A fan of 536 mm diameter needs a round duct that keeps 2 mm of clearance at the blade tips, guides the air, and passes 1.9 kN of thrust and up to 125 N m of torque from the motor's vanes to the mount. From the duct's inlet edge, the tips sweep from about 48 to 73 mm, a mounting ring sits round the outside from 223 to 231, and four vanes at 90° each end in two M6 rods at 308 and 377; one vane also takes cables through 12 mm grommet holes at 328 and 343 and a 6.6 mm one at 356. The front edge stands in a close round hole in a plate, right behind the air inlet, the exhaust begins at 410, pressure inside reaches about 5 kPa, and 150 are needed a year.

Pressure hardly matters here: 5 kPa at 270 mm radius in 1 mm of wall gives 1.4 MPa. Roundness does, because the blades run 2 mm away.

The duct is a plain cylinder, 540 mm in bore and 410 long, rolled from 1 mm 5052-H32. The holes are cut by laser in the flat, where their positions are exact, and the seam is then welded and dressed. The alloy rolls and welds well. A spun or machined duct could be rounder, but would cost more for 150 a year.

The sheet isn't stiff by itself. The mounting ring, bonded round it, and the plate at its front edge hold it round on both sides of the blades. The bond to the ring covers about 13,600 mm², so the thrust loads it with only 0.14 MPa.

Eight 6.6 mm holes take the vanes' rods. The weld must be ground flush inside before the fan goes in, and outside before the ring and the front plate go on, because both fit closely.

CAD program (build123d, mm):

```python
"""Fan duct, about the fan's axis. z points upstream: the inlet edge lies at z = 100, and the exhaust end at z = -310."""

import math
from functools import cache
from build123d import *

SIDES = (1, -1)
FAN_BORE = 540
VANES = 4
DUCT_T, DUCT_Z = 1, (-310, 100)
DUCT_R = FAN_BORE / 2 + DUCT_T
VANE_Z = -242.5
VANE_BOLT_PITCH = 69
LEADS = [(-228, 12), (-243, 12), (-256, 6.6)]


def polar(radius, degrees):
    return radius * math.cos(math.radians(degrees)), radius * math.sin(math.radians(degrees))


def place(origin, z=(0, 0, 1), x=None):
    return Location(Plane(origin, x_dir=x, z_dir=z))


def curve(points, closed=False):
    return Edge.make_spline([Vector(p) for p in points], periodic=closed, parameters=list(range(len(points) + closed)))


def outline(*runs):
    """A closed face from runs of points: a run of several is a spline, and straight lines link the runs."""
    edges = []
    for run, following in zip(runs, runs[1:] + runs[:1]):
        if len(run) > 1:
            edges.append(curve(run))
        if (Vector(run[-1]) - Vector(following[0])).length > 1e-6:
            edges.append(Edge.make_line(run[-1], following[0]))
    return Face(Wire(edges))


def facing_up(face):
    return face if face.normal_at().Z > 0 else -face


def polygon(points):
    return facing_up(outline(*[[p] for p in points]))


def half_section(profile):
    """The (radius, z) profile of a round piece, ready to revolve about z."""
    return Plane.XZ * polygon(profile)


def ring(inner, outer, bottom, top):
    return half_section([(inner / 2, bottom), (outer / 2, bottom), (outer / 2, top), (inner / 2, top)])


def bore(diameter, start, way, length):
    return Solid.make_cylinder(diameter / 2, length, Plane(start, z_dir=way))


CLEARANCE = {3: 3.4, 4: 4.5, 5: 5.5, 6: 6.6, 8: 8.5, 10: 10.5}


def hole(d, depth):
    """Cuts a plain hole down from each current location."""
    add(bore(d, (0, 0, 1), (0, 0, -1), depth + 1), mode=Mode.SUBTRACT)


def radial(radius, degrees, z):
    """A place on a cylinder, with z pointing outward."""
    return place((*polar(radius, degrees), z), (*polar(1, degrees), 0), (0, 0, 1))


VANE_ANGLES = [45 + 360 * k / VANES for k in range(VANES)]  # the first carries the leads
TIE_BOLT_ZS = [VANE_Z + way * VANE_BOLT_PITCH / 2 for way in SIDES]
TIE_BOLTS = [radial(DUCT_R, angle, z) for angle in VANE_ANGLES for z in TIE_BOLT_ZS]


def lead_holes(radius, depth):
    for z, d in LEADS:
        with Locations(radial(radius, VANE_ANGLES[0], z)):
            hole(d, depth)


@cache
def make_fan_duct():
    with BuildPart() as duct:
        revolve(ring(FAN_BORE, 2 * DUCT_R, *DUCT_Z), Axis.Z)
        with Locations(*TIE_BOLTS):
            hole(CLEARANCE[6], 4)
        lead_holes(DUCT_R, 4)
    return duct.part


result = make_fan_duct()
```
